Turning the key of a cabinet lock by 90° must draw the door onto its gasket and hold it there, and this part does so from the lock's 7 mm square spindle, under an M4 screw with a 14 mm washer. When locked, a fixed pin of 5.8 mm diameter on the door stands 31.1 mm from the spindle's axis, toward the door and 16° below the horizontal; the gasket pushes it away horizontally with 250 N. The door may start up to 5 mm further out, must not creep open, and must not be liftable by more than 2 mm; the cabinet stands outdoors and 2,000 are built a year.

The pin slides on this edge, where a coating would wear through, so I use bare 304 stainless, laser-cut flat from 3 mm sheet.

A 10 mm arm ends in a hook that passes in front of the pin. The hook's inner edge has a radius of 34 mm, which is 31.1 plus half the pin. It keeps that radius from the arm to 22°, so at 16° the gasket's push cannot turn the cam. From there a ramp opens to 39 mm at 55° and catches a door that is 5 mm out. It runs smoothly into the constant part, so the key turns more easily as the foam stiffens.

The force meets the round edge squarely, so its line runs through the spindle's axis. At the arm's outer end, 33.6 mm out, it passes 33.6 x tan 16° = 9.6 mm beside the arm's middle: 250 x 9.6 / 50 plus 250 / 30 gives 56 MPa, well below the 200 or so at which 304 yields.

The arm lies 0.7 mm above the pin and stops the door from being lifted. The 16 mm hub covers the washer, and the square hole is 7.2 mm.

CAD program (OpenSCAD, mm):

```openscad
// Lock cam. Its hook comes down in front of the striker, draws the door onto its gasket and keeps it from being lifted off
// Drawn lying flat and locked: the spindle's axis is z, the door lies toward -x, up is +y, and the face at z = 0 lies against the lock

$fn = 96;

CAM_T = 3;
CAM_SQUARE = 7;
CAM_ARM = 5;
// radii of its hook, and the angles at which dwell and ramp end
CAM_REACH = 34;
CAM_MOUTH = 39;
CAM_R = 43;
CAM_DWELL = 22;
CAM_RAMP = 55;

HUB_R = 8;
FILLET_R = 1.5;
ARC_STEPS = 48;
eps = 0.01;

function polar(radius, angle) = [radius * cos(angle), radius * sin(angle)];

// points of an arc after its start, with angles counted from -x
function arc(radius, from, to, centre = [0, 0]) =
    [for (i = [1:ARC_STEPS]) centre + polar(-radius, from + (to - from) * i / ARC_STEPS)];

heel = [-sqrt(pow(CAM_R, 2) - pow(CAM_ARM, 2)), CAM_ARM];
throat = [-sqrt(pow(CAM_REACH, 2) - pow(CAM_ARM, 2)), -CAM_ARM];

// the ramp leaves the dwell tangentially, so its centre is in line with the dwell's end and the axis
ramp_offset = (pow(CAM_MOUTH, 2) - pow(CAM_REACH, 2))
    / (2 * (CAM_REACH - CAM_MOUTH * cos(CAM_RAMP - CAM_DWELL)));
ramp_centre = polar(ramp_offset, CAM_DWELL);
ramp_r = CAM_REACH + ramp_offset;
ramp_chord = ramp_centre - polar(-CAM_MOUTH, CAM_RAMP);
ramp_end = atan2(ramp_chord[1], ramp_chord[0]);

module hook() {
    polygon(concat(
        [[0, CAM_ARM], [0, -CAM_ARM], throat],
        arc(CAM_REACH, asin(CAM_ARM / CAM_REACH), CAM_DWELL),       // dwell
        arc(ramp_r, CAM_DWELL, ramp_end, ramp_centre),              // ramp
        [polar(-CAM_R, CAM_RAMP)],
        arc(CAM_R, CAM_RAMP, atan2(-heel[1], -heel[0]))             // back
    ));
}

module blank() {
    // round the hook's outer corners, then its throat
    offset(r = -FILLET_R) offset(delta = FILLET_R)
        offset(r = FILLET_R) offset(delta = -FILLET_R)
            hook();
    circle(HUB_R);
}

module cam() {
    difference() {
        translate([0, 0, -CAM_T])
            linear_extrude(CAM_T)
                blank();
        translate([0, 0, -CAM_T / 2])
            cube([CAM_SQUARE + 0.2, CAM_SQUARE + 0.2, CAM_T + 2 * eps], center = true);
    }
}

cam();
```
